Please design the lid of a disinfection robot's base: 300 a year, little money for tooling. UV-C lamps shine on it, and it is wiped daily, at 5 to 35 °C.

Datum: middle of the base, at the rim of the steel shell below (360 x 540, corners 28); y astern, mm. Leave a 1 mm seam.

- Lamp tower: a 190 disc at y 20, its top at z 122, with a 4 mm foam strip round it to be squeezed to 3. The lid ends flush with the disc.
- Fixing: M4 nuts in steel wings that slope down outwards at 36°, at (±164.2; -145, 20, 185), z 108.9.
- Touch screen at y -160: body 164 x 94, corners 10; its 176 x 104 glass rests on foam on the lid. A clamp bears from below on two lines, 104 apart and 140 long, where the wall must be 2.0.
- Service plug at the nose: grip 10.6 x 8.5, axis at z 4.5.

At 300 a year a forming tool is affordable where an injection mould isn't. The lid is vacuum-formed from ABS in a hollow tool, which shapes the visible outside. It is painted white, and the paint has to shield the ABS from the lamps; its life is to be tested.

The sides have 1° of draft to leave the tool, and 8 mm blends help the sheet into the edges. The wall comes out at about 2.65 mm. A formed wall varies, so two strips of 152 x 10 mm are routed to 2 mm where the screen's clamp bears.

A 36° bevel lies on the wings and takes the six screws. ABS grows more than steel: 165 mm x 0.00007 x 30 K = 0.35 mm, so the M4 holes are 5.5 mm.

The tower's hole is 196 mm, which squeezes the foam to 3 mm. The screen's opening is 166 x 96 mm. A notch of 15 x 8 mm, with the seam, passes the plug.

The model, in CadQuery:

```python
"""Top cover. Its origin lies at its own rim, 1 mm above the brief's datum; SEAM_Z, TOP_Z and the like count from the ground."""

import math
import cadquery as cq

WIDTH = 360
LENGTH = 540
CORNER = 28
SEAM_Z = 335
TOP_Z = 457
COVER_Z, COVER_T = SEAM_Z + 1, 2.65  # the mean wall that forming leaves of its sheet
COVER_HOLE = 5.5  # the plastic cover grows more than the steel under it
COVER_DRAFT = 1  # so that the cover leaves its forming tool
BEVEL_H, BEVEL_ANGLE, BEVEL_BLEND, TOP_CORNER = 20, 36, 8, 8
SERVICE_W, SERVICE_H = 15, 8  # with the seam below it, the notch passes the grip of a USB 2.0 micro-B plug, 10.6 x 8.5
GLASS_L = 104
SCREEN_Y = -160
SCREEN_W = 164
SCREEN_L = 94
SCREEN_PLAY, SCREEN_CORNER = 1, 11  # its opening
LAND_T, LAND_W, LAND_L = 2, 10, 152  # a formed wall varies, so it is routed to size where the screen's bracket bears
TOWER_Y = 20
STATIONS = [TOWER_Y + k * 165 for k in (-1, 0, 1)]  # the cover's screws, along y
COLUMN_D = 190
PLATE_T = 6
SEAL_FITTED = 3
COLUMN_HOLE = COLUMN_D + 2 * SEAL_FITTED
TOWER_DECK_TOP = TOP_Z - PLATE_T
WING_SCREW = 12
SIDES = (1, -1)  # left, right
ASTERN = (0, 1, 0)


def tan(degrees):
    return math.tan(math.radians(degrees))


def polar(r, degrees):
    return r * math.cos(math.radians(degrees)), r * math.sin(math.radians(degrees))


def rounded_rect(width, length, corner):
    return cq.Sketch().rect(width, length).vertices().fillet(corner).reset()


SHOULDER_Z = TOP_Z - BEVEL_H
TOP_INSET = (SHOULDER_Z - COVER_Z) * tan(COVER_DRAFT) + BEVEL_H / tan(BEVEL_ANGLE)
WING_X = WIDTH / 2 - TOP_INSET - COVER_T * tan(BEVEL_ANGLE / 2) + (TOP_Z - COVER_T - TOWER_DECK_TOP) / tan(BEVEL_ANGLE)


def bevel_seats(lift):
    """The six screws on the bevel, lift above the steel wings."""
    (along, down), (up, out) = polar(WING_SCREW, -BEVEL_ANGLE), polar(1, BEVEL_ANGLE)
    x, z = WING_X + along + lift * out, TOWER_DECK_TOP + down + lift * up - COVER_Z
    return [cq.Plane((s * x, y, z), ASTERN, (s * out, 0, up)) for s in SIDES for y in STATIONS]


def cover_body(wall, below=0):
    """The cover's outside, or with a wall the room inside it; it runs on below the rim."""
    shoulder = SHOULDER_Z - COVER_Z - wall * tan((90 - BEVEL_ANGLE) / 2)
    levels = [(z, wall + z * tan(COVER_DRAFT), CORNER - wall - z * tan(COVER_DRAFT)) for z in (-below, shoulder)]
    levels.append((TOP_Z - COVER_Z - wall, TOP_INSET + wall * tan(BEVEL_ANGLE / 2), TOP_CORNER - wall * tan(BEVEL_ANGLE / 2)))
    sections = [
        rounded_rect(WIDTH - 2 * inset, LENGTH - 2 * inset, corner).moved(cq.Location(cq.Vector(0, 0, z)))
        for z, inset, corner in levels
    ]
    return (
        cq.Workplane("XY")
        .placeSketch(*sections)
        .loft(ruled=True)
        .edges()
        .filter(lambda e: e.Center().z > 1 and abs(e.startPoint().z - e.endPoint().z) < 0.01)
        .fillet(BEVEL_BLEND - wall)
    )


cover = cover_body(0).cut(cover_body(COVER_T, 1))

column_opening = (
    cq.Workplane("XY", origin=(0, TOWER_Y, TOP_Z - COVER_Z))
    .circle(COLUMN_HOLE / 2)
    .extrude(-COVER_T)
)
screen_opening = (
    cq.Workplane("XY", origin=(0, SCREEN_Y, TOP_Z - COVER_Z))
    .placeSketch(rounded_rect(SCREEN_W + 2 * SCREEN_PLAY, SCREEN_L + 2 * SCREEN_PLAY, SCREEN_CORNER))
    .extrude(-COVER_T)
)
cover = cover.cut(column_opening).cut(screen_opening)

# lands for the screen's bracket
lands = (
    cq.Workplane("XY", origin=(0, SCREEN_Y, TOP_Z - COVER_Z - LAND_T))
    .pushPoints([(0, s * GLASS_L / 2) for s in SIDES])
    .slot2D(LAND_L, LAND_W)
    .extrude(-COVER_T)
)
cover = cover.cut(lands)

# notch for the service socket
notch = cq.Workplane("XY", origin=(0, -LENGTH / 2, 0)).box(SERVICE_W, 4 * COVER_T, 2 * SERVICE_H)
cover = cover.cut(notch)

for seat in bevel_seats(COVER_T / 2):
    cover = cover.cut(cq.Workplane(seat).circle(COVER_HOLE / 2).extrude(COVER_T, both=True))

result = cover
```
